- 200,000 a year of the first reduction gear behind a small servo's motor.
- Runs free on a fixed, hardened 1.5 mm pin. Datum: pin axis, z 0 at the 3.6 mm boss it stands on.
- Motor pinion: 11 teeth, module 0.3, shift 0.25, tip 4, z -0.1 to 2.1, at 9.3 mm centres. Reduction wanted: 4.64.
- Next gear's wheel: 51 teeth, module 0.3, tip 15.7, z 1.25 to 3.05, on the same axis as the motor. Reduction wanted: 4.64 again.
- Another gear on the same pin rests on this one's top, at z 3.3.
- Motor torque held to 3.7 mN·m at stall; 15,000 rpm free.
- Warm, greased, dusty surroundings.

At up to 15,000 / 4.64 = 3,200 rpm, low friction and quiet teeth matter more than strength. Acetal gives both, and moulding makes wheel and pinion in one shot.

Both reductions share one pair of axes, so both meshes can use the same 11 and 51 teeth. The force on the wheel is 3.7 / 1.65 = 2.2 N, and a 1 mm face is enough. That leaves 0.25 mm under the next wheel. The pinion passes on about 10 N and runs up to z 3.3, where its end carries the other gear.

Acetal grows more than the case when warm, so each mesh has 0.06 mm of backlash. The 1.55 mm bore leaves about 0.6 mm of wall under the pinion's teeth. Its lower edge is chamfered to find the pin. Bore and teeth lie in the same mould half. Three gates are sunk 0.2 mm into the underside, outside the boss.

The model, in FreeCAD:

```python
"""Gear 1."""

import math
import FreeCAD as App
import Part
from FreeCAD import Vector


class Ring:
    def __init__(self, teeth, tip_d, root_d):
        self.teeth = teeth
        self.tip_d = tip_d
        self.root_d = root_d


class Stage:
    def __init__(self, module, centres, shift, backlash, pinion, wheel):
        self.module = module
        self.centres = centres
        self.shift = shift
        self.backlash = backlash
        self.pinion = pinion
        self.wheel = wheel


STAGE_1 = Stage(0.3, 9.3, 0.25, 0.06, Ring(11, 4, 2.7), Ring(51, 15.7, 14.45))
STAGE_2 = STAGE_1
PRESSURE_ANGLE = 20
PINION_THINNING = 0.015
GEAR_BORE = 1.55
PIN_LEAD_IN = 0.2
FACE_GAP = 0.25
GEAR_1_Z = 22.2
GEAR_1_FACE = 1
GEAR_2_FACE = 1.8
GEAR_2_Z = GEAR_1_Z + GEAR_1_FACE + FACE_GAP
GEAR_3_Z = GEAR_2_Z + GEAR_2_FACE + FACE_GAP  # gear 3 runs on the end of gear 1
GEAR_1_H = GEAR_3_Z - GEAR_1_Z
GATES = 3
DIMPLE_FLOOR_D = 1.2
DIMPLE_DEPTH = 0.2
GEAR_1_GATE_R = 3.2


def polar(radius, degrees):
    return Vector(radius * math.cos(math.radians(degrees)), radius * math.sin(math.radians(degrees)), 0)


def circles_at(part, z, d):
    """The round edges of diameter d at height z."""
    circles = [e for e in part.Edges if isinstance(e.Curve, Part.Circle) and e.isClosed()]
    return [e for e in circles if abs(e.Curve.Center.z - z) < 1e-3 and abs(2 * e.Curve.Radius - d) < 0.2]


def involute(angle):
    return math.tan(angle) - angle


def tooth_outline(module, ring, thickness, first):
    """Involute spur teeth of that thickness on the reference circle, with full round roots; the first tooth points to the angle first."""
    alpha, step = math.radians(PRESSURE_ANGLE), 360 / ring.teeth
    base_r, tip_r, root_r = module * ring.teeth / 2 * math.cos(alpha), ring.tip_d / 2, ring.root_d / 2

    def half(radius):
        return math.degrees(thickness / (module * ring.teeth) + involute(alpha) - involute(math.acos(base_r / radius)))

    round_r = 0
    for _ in range(20):  # the round of the root touches both flanks
        centre_r = max(root_r + round_r, base_r)
        round_r = base_r * math.radians(step / 2 - half(centre_r))
    foot_r = math.hypot(base_r, max(math.sqrt(centre_r**2 - base_r**2) - round_r, 0))
    waist_r = foot_r + 0.4 * (tip_r - foot_r)
    edges = []
    for k in range(ring.teeth):
        at = first + k * step
        edges += [
            Part.Arc(*[polar(r, at - half(r)) for r in (foot_r, waist_r, tip_r)]).toShape(),
            Part.LineSegment(polar(tip_r, at - half(tip_r)), polar(tip_r, at + half(tip_r))).toShape(),
            Part.Arc(*[polar(r, at + half(r)) for r in (tip_r, waist_r, foot_r)]).toShape(),
            Part.Arc(polar(foot_r, at + half(foot_r)), polar(root_r, at + step / 2), polar(foot_r, at + step - half(foot_r))).toShape(),
        ]
    return Part.Face(Part.Wire(edges))


def pinion_thickness(stage):
    return stage.module * (math.pi / 2 + 2 * stage.shift * math.tan(math.radians(PRESSURE_ANGLE))) - PINION_THINNING


def pinion_outline(stage):
    return tooth_outline(stage.module, stage.pinion, pinion_thickness(stage), 0)


def wheel_outline(stage):
    alpha, teeth = math.radians(PRESSURE_ANGLE), stage.pinion.teeth + stage.wheel.teeth
    working = math.acos(stage.module * teeth / 2 * math.cos(alpha) / stage.centres)
    both = stage.module * (math.pi + teeth * (involute(working) - involute(alpha))) - stage.backlash
    return tooth_outline(stage.module, stage.wheel, both - pinion_thickness(stage), 180 + 180 / stage.wheel.teeth)


def gate_dimples(radius, depth=DIMPLE_DEPTH):
    """The dimples that keep the gates' scars below the plane face."""
    return [Part.makeCone(DIMPLE_FLOOR_D / 2 + depth, DIMPLE_FLOOR_D / 2, depth, polar(radius, k * 360 / GATES)) for k in range(GATES)]


wheel = wheel_outline(STAGE_1).extrude(Vector(0, 0, GEAR_1_FACE))
pinion = pinion_outline(STAGE_2).extrude(Vector(0, 0, GEAR_1_H))
gear = wheel.fuse(pinion).removeSplitter()
gear = gear.cut(Part.makeCylinder(GEAR_BORE / 2, GEAR_1_H))
gear = gear.makeChamfer(PIN_LEAD_IN, circles_at(gear, 0, GEAR_BORE))
gear = gear.cut(gate_dimples(GEAR_1_GATE_R))

result = gear
Part.show(result)
```
